A fan-cooled motor needs its rear end closed to IP55 and its shaft carried there. Distances run rearwards from the frame's end face.

- Frame: 150 mm bore, barrel 159 mm across, four M6 threads on a 170 mm circle.
- Ball bearing 25 x 52 x 15 mm, from 0 to 15. Its outer ring must float, pressed forward with 100 N by a wave washer 2.4 mm high.
- Shaft seal 25 x 40 x 7 mm, from 18 to 25.
- Winding heads, 132 mm across, end at −8. The fan starts at 32.
- Cowl: 182 mm inside, its edge at 0, held by three M5 screws at 14, 120° apart.
- The fan's air leaves between this part and the cowl, where a 12 mm test finger must not enter.
- Load: about 0.3 kN across the bearing at peaks, plus the rotor's weight. The rotor's air gap is 0.35 mm.
- Make 3,000 a year.

The bearing's outer ring has to slide in its seat as the shaft grows with heat. Cast iron expands much like the ring, so the sliding fit stays the same when warm. The 52 mm seat is 17.4 mm deep from the frame's face: 15 for the bearing and 2.4 for the wave washer. The seal has its own 40 mm bore behind, with a lead-in.

A spigot of 149.96 mm centres the shield in the frame. Spigot and bearing seat are turned in one chucking, because the air gap is only 0.35 mm.

The body is 159 mm across, like the barrel. That leaves a ring 11.5 mm high inside the cowl for the air, just too narrow for the 12 mm finger. Only four screw ears and three lugs cross it. The lugs end 0.1 mm inside the cowl and carry its M5 threads.

A 7 mm web joins hub and rim. The hollow on its motor side is sand-cast over a core.

The part in build123d (millimetres):

```python
"""Rear shield."""

from math import cos, radians, sin
from build123d import *

def polar(r, angle):
    return r * cos(radians(angle)), r * sin(radians(angle))


REAR_BEARING = (25, 52, 15)
REAR_SEAL = (25, 40, 7)
M5_BLIND = (5, 0.8, 10.5, 12)
SEAL_LEAD = (0.35, 2)
SPIGOT_PLAY = 0.02
DRAFT = 1
SPIGOT_L = 4
FRAME_END = 240
BARREL_R = 79.5
EAR_CIRCLE = 85
EAR_R = 6
SHIELD_EAR = 10
STATOR_D = 150
WAVE_HIGH = 2.4
REAR_END = 265
COWL_R = 92.5
COWL_T = 1.5
COWL_SCREW_AT = 254
COWL_SCREWS = (90, 210, 330)
UP = (Align.CENTER, Align.CENTER, Align.MIN)


def turned(profile, arc=360):
    """A body of revolution about z from (radius, height) corners."""
    with BuildPart() as body:
        with BuildSketch(Plane.XZ):
            Polygon(*profile, align=None)
        revolve(axis=Axis.Z, revolution_arc=arc)
    return body.part


def drafted(corners, radius, height, plane=Plane.XY, taper=DRAFT, edge=0):
    """A rounded outline, drawn up with draft; edge rounds its far rim."""
    with BuildPart() as body:
        with BuildSketch(plane) as outline:
            Polygon(*corners, align=None)
            fillet(outline.vertices(), radius)
        extrude(amount=height, dir=plane.z_dir, taper=taper)
        if edge:
            fillet(body.faces().sort_by(Axis(plane.origin, plane.z_dir))[-1].edges(), edge)
    return body.part


def rectangle(u0, u1, v0, v1):
    return [(u0, v0), (u1, v0), (u1, v1), (u0, v1)]


def radial(r, height, angle=0):
    """A place on a shaft or shell: z points outward, x along the axis."""
    return Rot(0, 0, angle) * Location(Plane((r, 0, height), x_dir=(0, 0, 1), z_dir=(1, 0, 0)))


def tapped(d, pitch, thread, depth):
    """A blind thread, plain at its major diameter, and the core hole under it."""
    core = (d - pitch) / 2
    return turned([(0, 0), (d / 2, 0), (d / 2, -thread), (core, -thread), (core, -depth), (0, -depth - 0.6 * core)])


def ear(start, length, taper=0):
    """One of the four lugs that the motor's joints are screwed by."""
    with BuildPart() as lug:
        with BuildSketch(Plane.XY.offset(start)):
            SlotArc(Edge.make_line(polar(EAR_CIRCLE - 3.5, 45), polar(EAR_CIRCLE, 45)), 2 * EAR_R)
        extrude(amount=length, taper=taper)
    return lug.part


REGISTER_R = STATOR_D / 2 - SPIGOT_PLAY
REAR_FLOOR, LUG_R, LUG_HIGH = FRAME_END + REAR_BEARING[2] + WAVE_HIGH, COWL_R - COWL_T - 0.1, 21


def rear_shield_body():
    """z = 0 is the face that seats on the frame."""
    seal, seat, floor, end = REAR_SEAL[1] / 2, REAR_BEARING[1] / 2, REAR_FLOOR - FRAME_END, REAR_END - FRAME_END
    with BuildPart() as shield:
        add(turned([(69, -SPIGOT_L), (REGISTER_R - 0.5, -SPIGOT_L), (REGISTER_R, 0.5 - SPIGOT_L), (REGISTER_R, 0), (BARREL_R, 0), (BARREL_R - 0.5, 12), (76, 15), (36, 15), (33, 18),
                    (32, end), (seal + SEAL_LEAD[0], end), (seal, end - SEAL_LEAD[1]), (seal, floor), (seat, floor), (seat, -1.5), (seat + 0.5, -2), (33, -2), (34, 5), (37, 8), (65, 8), (68, 5)]))
        with PolarLocations(0, 4):
            add(ear(0, SHIELD_EAR, DRAFT))
        with Locations(*[Rot(0, 0, angle) for angle in COWL_SCREWS]):
            add(drafted(rectangle(BARREL_R - 8, LUG_R + 3, -7, 7), 3, LUG_HIGH, taper=2))
    return shield.part


with BuildPart() as shield:
    add(rear_shield_body())
    Cylinder(LUG_R, 100, mode=Mode.INTERSECT)
    with PolarLocations(EAR_CIRCLE, 4, 45):
        Cylinder(3.3, SHIELD_EAR, align=UP, mode=Mode.SUBTRACT)
    with Locations(*[radial(LUG_R, COWL_SCREW_AT - FRAME_END, angle) for angle in COWL_SCREWS]):
        add(tapped(*M5_BLIND), mode=Mode.SUBTRACT)

result = shield.part
```
